Patients with weak hands work a small remote through this part. It passes their press from four openings in the face to eight switches on a board.

Heights are from the board's top, lengths from the middle of the four openings.
- Face: its inside lies at 5.6, its outside at 7.8.
- Openings: 30.5 x 9.9 with round ends, one above the other at 12.8 pitch. Each serves two switches, 8.5 left and right of the centre line. Switches are sold in many heights, so theirs can follow this part.
- Room inside: 35 wide, 27 toward the battery end and 28 the other way.
- A press at one end of an opening must work only that switch.
- Nothing may fall out or need glue, and the face gets wiped clean.
- 2,000 a year.

Eight loose keys would be eight things to fit and lose, so all the keys are one piece of moulded silicone. Each opening gets a single bar, 30 x 9.4, that rocks: press one end and it tips onto the switch below. The play is 0.25 all round, and the bar stands 0.6 above the face with its edge rounded, so a finger finds it and a cloth slides over.

The bars hang in a mat 33 x 52.4 and only 0.5 thick, which bends easily. Five ribs, 1.2 wide, stand between and beside the bars and rest on the board. Mat and ribs together fill the 5.6 mm between board and face, so closing the remote holds the part without glue or screws. The ribs also keep a press on one bar from pulling its neighbour down.

The underside of each bar sits at 4.7, and I pick switches 4.5 high. The face keeps the mat from rising, so without that gap of 0.2 a switch slightly too tall would stay pressed. The mat is wider than the openings on all sides, so no bar can come out.

The part in CadQuery (millimetres):

```python
"""Keypad. Four rocking bars on one mat, each over two switches; the ribs between them stand on the board.
z = 0 is the board's top. y = 0 is the remote's middle, 12.3 from the middle of the openings toward the battery end."""

import cadquery as cq

REMOTE_WALL = 2.2
REMOTE_UP = 7.8
KEY_L = 30
KEY_W = 9.4
KEY_PITCH = 12.8
KEY_FIRST = 31.5
KEY_PROUD = 0.6
KEY_ROWS = [KEY_FIRST - k * KEY_PITCH for k in range(4)]
MAT_W, MAT_T, MAT_RIB, KEY_UNDER = 33, 0.5, 1.2, 0.9
CEILING = REMOTE_UP - REMOTE_WALL
MAT_L = 4 * KEY_PITCH + MAT_RIB
MAT_Y = sum(KEY_ROWS) / 4

mat = (
    cq.Workplane("XY", origin=(0, MAT_Y, CEILING))
    .rect(MAT_W, MAT_L)
    .extrude(-MAT_T)
    .edges("|Z")
    .fillet(0.5)
)

keys = (
    cq.Workplane("XY", origin=(0, 0, CEILING - KEY_UNDER))
    .pushPoints([(0, y) for y in KEY_ROWS])
    .slot2D(KEY_L, KEY_W)
    .extrude(KEY_UNDER + REMOTE_WALL + KEY_PROUD)
    .faces(">Z")
    .edges()
    .fillet(0.5)
)

ribs = (
    cq.Workplane("XY", origin=(0, MAT_Y, 0))
    .rarray(1, KEY_PITCH, 1, 5)
    .rect(MAT_W, MAT_RIB)
    .extrude(CEILING - MAT_T)
    .edges("|Z")
    .fillet(0.5)
)

result = mat.union(keys).union(ribs)
```
